A wall-mounted washroom box has two pressed fronts side by side. This part closes the sides between them and the wall. Distances are from the wall.

- The fronts' rims together measure 313.2 x 155.7 mm outside, with 2.4 mm corner radii. They are 0.8 mm stainless steel and run from 42 to 51 mm out, where a bevel begins that must stay in view.
- The part is joined permanently to the rims and must cover a 3.2 mm hole in the left-hand one, centred 48 mm out.
- Its rear edge rests on a flat wall.
- Screws are driven from behind up to 10 mm above and below mid-height, so the back stays open there.
- A hand may lean on the top with 100 N.
- The top and both sides are in plain view; the underside is not.
- Damp air, ammonia cleaner.
- 20,000 a year.

The part is a thin frame that must look seamless from above and bear a hand. I use 0.8 mm 304 stainless strip, which spot-welds to the rims and stands the cleaner. It is stamped, wrapped round a mandrel and butt-welded in the middle of the underside, out of sight.

Outside it is 315 x 157.5 mm, which leaves 0.1 mm a side round the rims. A depth of 50 mm gives an 8 mm lap for the welds, covers the hole, and stops 1 mm short of the bevel.

The rims support the top at the front, but its rear edge would be free to sag. A return, 284 mm long and 15 mm high, is folded down there against the wall. It stays well above the screws. A 1.5 mm notch at each end separates the fold from the corners. The notch roots collect stress, so the 100 N load must be tried on first samples.

The model, in CadQuery:

```python
"""Skirt. z runs out from the wall, y up. One strip, butt-welded in the middle of the underside."""

import math
import cadquery as cq

WIDTH, HEIGHT, SKIRT_DEPTH = 315, 157.5, 50
SHEET = 0.8
EDGE_R = 2.4                        # outside, on the skirt's corners and the fronts' rims
RETURN_LENGTH, RETURN_HEIGHT = 284, 15      # folded down at the wall, so that the top bears a leaning hand
RETURN_R, NOTCH = 0.8, 1.5          # inside its fold, and the relief at each end
MID = HEIGHT / 2

fold = RETURN_R + SHEET
skirt = (
    cq.Workplane("XY")
    .rect(WIDTH, HEIGHT)
    .extrude(SKIRT_DEPTH)
    .edges("|Z")
    .fillet(EDGE_R)
    .faces("<Z or >Z")
    .shell(-SHEET)
)

opening = cq.Workplane("XZ").rect(RETURN_LENGTH, 2 * fold).extrude(-MID)
notch_x = (RETURN_LENGTH + NOTCH) / 2
notches = (
    cq.Workplane("XZ")
    .pushPoints([(-notch_x, 0), (notch_x, 0)])
    .slot2D(2 * fold + NOTCH, NOTCH, 90)
    .extrude(-MID)
)

diagonal = math.sqrt(0.5)
bend_y = MID - fold
wall_return = (
    cq.Workplane("YZ")
    .moveTo(MID - RETURN_HEIGHT, 0)
    .lineTo(bend_y, 0)
    .threePointArc((bend_y + fold * diagonal, fold - fold * diagonal), (MID, fold))
    .lineTo(MID - SHEET, fold)
    .threePointArc((bend_y + RETURN_R * diagonal, fold - RETURN_R * diagonal), (bend_y, SHEET))
    .lineTo(MID - RETURN_HEIGHT, SHEET)
    .close()
    .extrude(RETURN_LENGTH / 2, both=True)
)

result = skirt.cut(opening).cut(notches).union(wall_return)
```
